- Purpose: one of four feet under a portable station that also holds itself to a smooth floor with two suction cups.
- Heights are from the housing's underside. The cups' free lips hang 10 mm below it. The sole must end at 8.5, so that the lips touch first and spread.
- It fits a plain 8 mm hole from below. The floor is 3.7 thick at the front pair and 2.3 at the rear.
- A cup's rim, 94 across, has its centre 59 mm from the front holes.
- The cups pull the station down with 830 N. With the weight, a front foot carries about 270 N.
- It may sink by 2.5 mm at most, where hard parts would touch the floor.
- Wet floors and household cleaner. It must not come out when the station is lifted.
- 120,000 a year.

The suction cups load this foot far more than the station's weight does. At 23 mm across it just clears the cup's rim. Above its rounded edge it is a ring between 17 and about 22.4 mm, some 167 mm² of rubber.

Under 270 N that gives 1.6 MPa. With a compound of about 5 MPa modulus, the 5.7 mm high ring sinks about 1.8 mm, inside the 2.5 allowed. The margin is small, so it must be tested with the chosen compound.

EPDM stands water and cleaner, and pressing it in a mould gives foot and fastening in one piece. The stem is 8.4 thick in the 8 mm hole, and a barb of 9.4 snaps behind the floor. The stem is 3.9 long to suit the thicker front floor. At the rear the barb stands off, and the tight stem does the holding. A blind 4 mm hole up the middle takes a pin, which stretches the stem thin while the barb is pushed through.

The model, in CadQuery:

```python
"""Foot, upright. z = 0 is at the tips of the cups' free lips; the housing's underside is at z = BOTTOM."""

import cadquery as cq

DRAFT = 1  # degrees, on moulded walls
BOTTOM = 10
FOOT_D = 23
FOOT_STEM = 8
CUP_LIP = 1.5  # the soft lips stand this far proud of the feet, and the station's weight spreads them on the floor


def pocket(d, z0, z1):
    """A round pocket's tool from z0 to z1, narrowing on the way by its draft."""
    return cq.Workplane("XY", origin=(0, 0, z0)).circle(d / 2).extrude(z1 - z0, taper=DRAFT)


foot = (
    cq.Workplane("XZ")
    .polyline([
        (0, CUP_LIP),
        (FOOT_D / 2 - 0.3, CUP_LIP),
        (FOOT_D / 2, BOTTOM),
        (FOOT_STEM / 2 + 0.2, BOTTOM),
        (FOOT_STEM / 2 + 0.2, BOTTOM + 3.9),
        (FOOT_STEM / 2 + 0.7, BOTTOM + 4.4),
        (FOOT_STEM / 2 - 1, BOTTOM + 7),
        (0, BOTTOM + 7),
    ])
    .close()
    .revolve(360, (0, 0, 0), (0, 1, 0))
    .faces("<Z")
    .edges()
    .fillet(1)
    .cut(pocket(FOOT_D - 6, CUP_LIP, BOTTOM - 2.8))
    .cut(pocket(FOOT_STEM / 2, BOTTOM - 2.8, BOTTOM + 5.5))  # for the pin that pushes the barb in
)

result = foot
```
